- Closes the gap between a mower's chassis and its height-adjustable blade motor against water and clippings (IP44).
- Datum: top of the chassis floor, on the motor's axis; mm, z up.
- The floor is 4 thick, with a 95 hole. A flange above it leaves a gap of 1.2, free to radius 53.4. A fixed guide sleeve, 73 across, reaches down through the hole to z −4.
- The motor's cup is 65.2 across. Its flat underside is at z −43 in mid travel and moves 20 up and 20 down. A shield below it leaves a gap of 1.2, crossed by four 5.8 collars on radius 27.
- Keep radius 21 free at the bottom for the shaft seal and screw heads.
- Only the cutter's own weight, about 9 N, lowers it.
- Outdoors for years; 20,000 a year.

It has to follow 40 mm of travel with almost no force, so it should unfold and not stretch. I use soft EPDM, 40 Shore A, which stands weather and ozone.

Six folds run between inside radii of 37.5 and 45.5 mm, clear of the guide sleeve. Each of the twelve flanks is about 8.6 mm long and takes 3.3 mm of height in mid travel, 5.0 mm at the lowest setting and 1.6 mm at the highest. The wall is about 0.85 mm, so the folds neither pull straight nor close up solid.

The lips at both ends are 1.5 mm thick in gaps of 1.2 mm, a squeeze of a fifth. The lower lip has four holes for the collars and a centre hole of 22.4 mm radius.

It is pressed between two halves round a core. To come off the core, the necks stretch by 45.5 / 37.5, about a fifth, which this rubber allows.

The part in CadQuery (millimetres):

```python
"""Bellows, drawn in mid travel; the top of the chassis floor is at z = 104 here. Soft EPDM, 40 Shore A, so that the cutter's weight works it; its lips are clamped under the cup and under the flange above the floor."""

import cadquery as cq

TUB_WALL = 4
FRONT_FLOOR_Z = 100
SHIELD_SCREW_R = 27
SHIELD_COLLAR = 5.8
CUP_Z = (61, 157.5)
BELLOWS_R = (37.5, 45.5)
BELLOWS_FOLDS = 6
BELLOWS_WALL = 2.2
BELLOWS_LIP = 1.2
DRUM_SCREW_R = 58

SHIELD_TOP_Z = CUP_Z[0] - BELLOWS_LIP


def bellows_folds():
    """Radius and height of the inside of each fold."""
    low, high = CUP_Z[0] + 1, FRONT_FLOOR_Z + 1.5
    return [(BELLOWS_R[k % 2], low + (high - low) * k / (2 * BELLOWS_FOLDS)) for k in range(2 * BELLOWS_FOLDS + 1)]


folds, floor, lip = bellows_folds(), FRONT_FLOOR_Z + TUB_WALL, BELLOWS_LIP + 0.3
neck, outer, hole = BELLOWS_R[0], DRUM_SCREW_R - 5.4, SHIELD_SCREW_R - 4.6

inside = [(hole, SHIELD_TOP_Z), (hole, SHIELD_TOP_Z + lip), (neck, SHIELD_TOP_Z + lip), *folds, (neck, floor + lip)]
outside = [(outer, floor + lip), (outer, floor), (neck + BELLOWS_WALL, floor), *[(r + BELLOWS_WALL, z) for r, z in folds[::-1]], (neck + BELLOWS_WALL, SHIELD_TOP_Z)]
between_ends = cq.selectors.BoxSelector((0, folds[0][1] + 0.1, -1), (outer, folds[-1][1] - 0.1, 1))
section = cq.Sketch().polygon([*inside, *outside, inside[0]]).vertices(between_ends).fillet(0.5)

screw_holes = (
    cq.Workplane("XY", origin=(0, 0, SHIELD_TOP_Z))
    .polarArray(SHIELD_SCREW_R, 0, 360, 4)
    .circle((SHIELD_COLLAR + 0.2) / 2)
    .extrude(lip)
)

bellows = cq.Workplane("XZ").placeSketch(section).revolve(360, (0, 0, 0), (0, 1, 0)).cut(screw_holes)

result = bellows
```
